Round a mower's spinning blades we need a guard that lets grass in at front and back but keeps fingers out. The blades sweep a 210 mm circle, 22 mm below the face of the motor housing that carries the guard. That face, the datum, has four M4 threads on a 68 mm circle, and a hub 20 mm across passes through the middle. Round the hub, the heads of four motor screws stand 2.2 mm below the datum and reach 44 mm across; lower down the hub has a flange, 40 mm across, over which the guard is fitted. Just above the datum a rubber cuff, 2.9 mm thick on an 80 mm spigot, must be squeezed tight. At the highest setting the guard stops against a ring, 115 mm across, level with the datum; outside the ring the chassis floor is 8 mm up, with four screw bosses at 45° on a 130 mm circle reaching almost down to the datum. There is room for 118 mm ahead of the axis, 112 mm behind and 120 mm to each side. Quantity: 50,000 a year.

Stones and wet grass hit this part all day, so I mould it in glass-filled polypropylene, 3 mm thick. It is a bell, 222 × 228 mm, which leaves about 3 mm or more round the blade tips and fits the room.

The skirt hangs 34 mm down, 12 mm below the blades. It is cut back to 9 mm at the front, 5 mm at the back and 4 mm in two notches. Twelve slots at each end, 9 mm apart, let grass stand up into the blades. They are 4 mm wide at the lower edge and 2 mm at the top, to keep fingers out: a small child's finger, some 8 mm thick, goes into a 10 mm slot, and the blade tips pass only 6 mm behind the skirt's outer face, where even an adult's fingertip could then touch them. Into a 4 mm slot, a round fingertip 8 mm across sinks only 4 − √(4² − 2²) = 0.5 mm, and a little more as the flesh gives. The standard's probes still have to prove it.

The flat roof meets the chassis ring and so is the end stop. A collar on it, 84.6 mm inside, squeezes the cuff from 2.9 to 2.3 mm. Eight ribs, 5 mm high, stiffen the roof outside the ring and pass between the chassis's screw bosses.

The part in CadQuery (millimetres):

```python
"""Guard. The datum, the motor housing's face, is at z = 82; x = y = 0 is the blades' axis, and the front is toward -x."""

import math
import cadquery as cq

MID = 3  # wall
DRAFT = math.tan(math.radians(1))
CLEAR = {2.9: 3.2, 3.5: 3.9, 4: 4.5, 4.2: 4.6, 4.8: 5.2}
CUT_AT = (290, 70)
GUARD, GUARD_CORNER, GUARD_LOW = (222, 228), 95, 48
COMB_SLOTS, COMB_PITCH, COMB_SLOT = 12, 9, 4  # slots at each end, their pitch, and their width near the lower edge: a finger stays out
GUARD_STEPS = [(170, 213, 51), (229, 233, 56), (338, 410, 51), (380, 410, 55)]  # from, to (x along the mower, where the blades' axis is at 290), height of the lower edge
CUP_Z = (82, 190)
GUARD_BOLT_R = 34
CUFF = (40, 4)


def centred(size, radius, inset=0):
    """A rounded rectangle, drawn in by inset."""
    return cq.Sketch().rect(size[0] - 2 * inset, size[1] - 2 * inset).vertices().fillet(radius - inset)


def drafted(size, radius, root, tip, inset=0, draft=DRAFT, at=(0, 0)):
    """A solid on that outline, which narrows by its draft from height root to height tip."""
    low = centred(size, radius, inset)
    high = centred(size, radius, inset + draft * (tip - root)).moved(cq.Location(cq.Vector(0, 0, tip - root)))
    return cq.Workplane("XY", origin=(*at, root)).placeSketch(low, high).loft(ruled=True)


top, bore = CUP_Z[0], CUFF[0] + 2.3

guard = drafted(GUARD, GUARD_CORNER, GUARD_LOW, top, 0, 1.5 * DRAFT).faces(">Z").edges().fillet(4)
inside = drafted(GUARD, GUARD_CORNER, GUARD_LOW, top - MID, MID, 1.5 * DRAFT).faces(">Z").edges().fillet(MID / 2)
guard = guard.cut(inside)

# The slots of the combs at front and back, and the steps of the lower edge.
slot_top, half = top - MID - 6, COMB_SLOT / 2
slot = (
    cq.Workplane("YZ")
    .polyline([(-half - 0.4, 40), (half + 0.4, 40), (half - 1, slot_top), (1 - half, slot_top)])
    .close()
    .extrude(150, both=True)
)
for k in range(COMB_SLOTS):
    guard = guard.cut(slot.translate((0, (k - (COMB_SLOTS - 1) / 2) * COMB_PITCH, 0)))
for x0, x1, z in GUARD_STEPS:
    step = (
        cq.Workplane("XZ")
        .polyline([(x0 - CUT_AT[0] - 2, 40), (x1 - CUT_AT[0] + 2, 40), (x1 - CUT_AT[0], z), (x0 - CUT_AT[0], z)])
        .close()
        .extrude(150, both=True)
    )
    guard = guard.cut(step)

# squeezes the rubber cuff on its spigot
rim = (
    cq.Workplane("XZ")
    .polyline([(bore, top), (bore + 2.2, top), (bore + 2.1, top + 3), (bore + 0.6, top + 3), (bore + 0.05, top + 2.3)])
    .close()
    .revolve(360, (0, 0), (0, 1))
)
guard = guard.union(rim)

rib = drafted((42, 2.2), 0.6, top, top + 5, at=(81, 0))
for k in range(8):
    guard = guard.union(rib.rotate((0, 0, 0), (0, 0, 1), 22.5 + 45 * k))

opening = cq.Workplane("XY", origin=(0, 0, top - MID)).circle(50 / 2).extrude(MID)
bolts = (
    cq.Workplane("XY", origin=(0, 0, top - MID))
    .polarArray(GUARD_BOLT_R, 0, 360, 4)
    .circle(CLEAR[4] / 2)
    .extrude(MID)
)
result = guard.cut(opening).cut(bolts)
```
